A 20 mm air cylinder needs its blind end closed with a plug that also stops the piston. Take the face on the circlip as zero.

- The housing's mouth is 22 mm to a depth of 1.3 mm, then narrows at 20° to a 21 mm seat, which runs to 8 mm.
- A circlip DIN 472 22 x 1 holds the plug. The seal is an O-ring 18 x 1.5, which has to pass the circlip's 23 mm groove unharmed.
- Air comes in from the side between 5 and 9 mm.
- The piston's elastic washer, 14.8 to 18.4 mm in diameter, lands at 6.5 mm. When overloaded, the 14.4 mm hub inside it touches the same plane.
- An M6 nut, 10 mm across flats, and the rod's tip stand 3.8 mm out of that hub.
- Pressure is 10 bar; blows reach 1,150 N.

Yearly need: 5,000.

The nut decides the inside. A flat-bottomed room 12.5 mm wide and 4.3 mm deep takes its 11.5 mm corners, and leaves 0.5 mm ahead of the rod's tip even when the hub has landed. The floor is then 2.2 mm thick. At 10 bar it sees 0.75 x 1 x 6.25² / 2.2² = 6 N/mm², which is little for 6061.

The cap is turned from bar and anodised. No rod runs in it, so it needs no close centring, and 0.15 mm of play in the housing will do.

The O-ring groove is 18.6 mm in diameter. On it the ring measures 21.6 mm, clears the 22 mm mouth and is squeezed by a fifth in the 21 mm seat. The flange ends at 5.5 mm, and a 19 mm spigot carries on to the stop face, so the air can pass round it.

CAD program (build123d, mm):

```python
"""Rear cap."""

from math import tan, radians
from build123d import *

BORE = 20
STROKE = 100
TRAVEL = STROKE + 0.3  # stop to stop, so that the stroke is never short
ROD_D = 10
SMALL_LEAD_IN = 0.2
EDGE = 0.3
LENGTH = 141
MOUTH_D = 22
CLIP_T = 1
FRONT_CLIP_DEPTH = 6
REAR_CLIP_DEPTH = 1.5
CAP_HEAD = 1  # a cap's length in the mouth
SEAT_D = 21
CONE_ANGLE = 20  # ISO 3601-2 lead-in, from mouth to seat and from seat to bore
SEAT_CONE_L = (MOUTH_D - SEAT_D) / 2 / tan(radians(CONE_ANGLE))
ROD_BUSH = (ROD_D, 12, 5)  # ISO 3547
GUIDE_RING = (17, BORE, 2.5)  # bore, outside, width
RING_PLAY = 0.1  # the guide ring's, in the bore and between its flanks
MAGNET = (10, 15, 2)  # bore, outside, width: it lies under the guide ring
MAGNET_HUB_L = MAGNET[2] + RING_PLAY  # the nut clamps the halves through this hub, not through magnet or guide ring
FRONT_LAND, MIDDLE_LAND, REAR_LAND = 1.4, 1.2, 1.5
PISTON_GROOVE_W = 2.5
RING_SEAT_Z = GUIDE_RING[2] - MAGNET[2]
PISTON_GROOVE_Z = MAGNET_HUB_L + MIDDLE_LAND
FRONT_FACE_Z = RING_SEAT_Z + FRONT_LAND
REAR_FACE_Z = PISTON_GROOVE_Z + PISTON_GROOVE_W + REAR_LAND
CUSHION_T = 2.7
REAR_CAP_PLAY = 0.15  # only plugs the bore
CAP_GROOVE_D, CAP_GROOVE_W, CAP_GROOVE_Z = 18.6, 2, 2.7
CAP_FLANGE = 5.5  # a cap's length in mouth and seat
SPIGOT_D = 19
RIM_T = 0.9
ROD_GROOVE_W = 3.15
WEB_T = 0.8
BUSH_SUNK = 0.25  # keeps the rod bush clear of the piston's hub
NUT_ROOM_D, NUT_ROOM_DEPTH = 12.5, 4.3  # in the rear cap: the rod's stub stays 0.5 off its floor when the hub lands
ROD_BUSH_Z = RIM_T + ROD_GROOVE_W + WEB_T
FRONT_CAP_X = FRONT_CLIP_DEPTH + CLIP_T
REAR_CAP_X = LENGTH - REAR_CLIP_DEPTH - CLIP_T
FRONT_CAP_L = ROD_BUSH_Z + ROD_BUSH[2] + BUSH_SUNK
PISTON_X = FRONT_CAP_X + FRONT_CAP_L + CUSHION_T + FRONT_FACE_Z
REAR_CAP_L = REAR_CAP_X - (PISTON_X + REAR_FACE_Z + CUSHION_T + TRAVEL)
UP = (Align.CENTER, Align.CENTER, Align.MIN)
DOWN = (Align.CENTER, Align.CENTER, Align.MAX)


def rims(part, d, *heights):
    """The round edges of that diameter at those heights."""
    rounds = part.edges().filter_by(GeomType.CIRCLE)
    return [e for e in rounds if abs(2 * e.radius - d) < 1e-3 and any(abs(e.arc_center.Z - z) < 1e-3 for z in heights)]


def ring(inner, outer, z, width):
    """The section of a ring or groove about Z, to be revolved."""
    with BuildSketch(Plane.XZ) as section:
        with Locations((inner / 2, z)):
            Rectangle((outer - inner) / 2, width, align=Align.MIN)
    return section.sketch


def cap_blank(play, length):
    """The face that bears on the circlip lies on z = 0; the spigot's end stops the piston."""
    head, flange = MOUTH_D - play, SEAT_D - play
    with BuildPart() as cap:
        Cylinder(head / 2, CAP_HEAD, align=UP)
        with Locations((0, 0, CAP_HEAD)):
            Cone(head / 2, flange / 2, SEAT_CONE_L, align=UP)
        with Locations((0, 0, CAP_FLANGE)):
            Cylinder(flange / 2, CAP_FLANGE - CAP_HEAD - SEAT_CONE_L, align=DOWN)
        Cylinder(SPIGOT_D / 2, length, align=UP)
        chamfer(rims(cap.part, head, 0) + rims(cap.part, flange, CAP_FLANGE), SMALL_LEAD_IN)
        chamfer(rims(cap.part, SPIGOT_D, length), EDGE)
        revolve(ring(CAP_GROOVE_D, MOUTH_D, CAP_GROOVE_Z, CAP_GROOVE_W), Axis.Z, mode=Mode.SUBTRACT)
    return cap.part


with BuildPart() as cap:
    add(cap_blank(REAR_CAP_PLAY, REAR_CAP_L))
    with Locations((0, 0, REAR_CAP_L)):
        Hole(NUT_ROOM_D / 2, NUT_ROOM_DEPTH)

result = cap.part
```
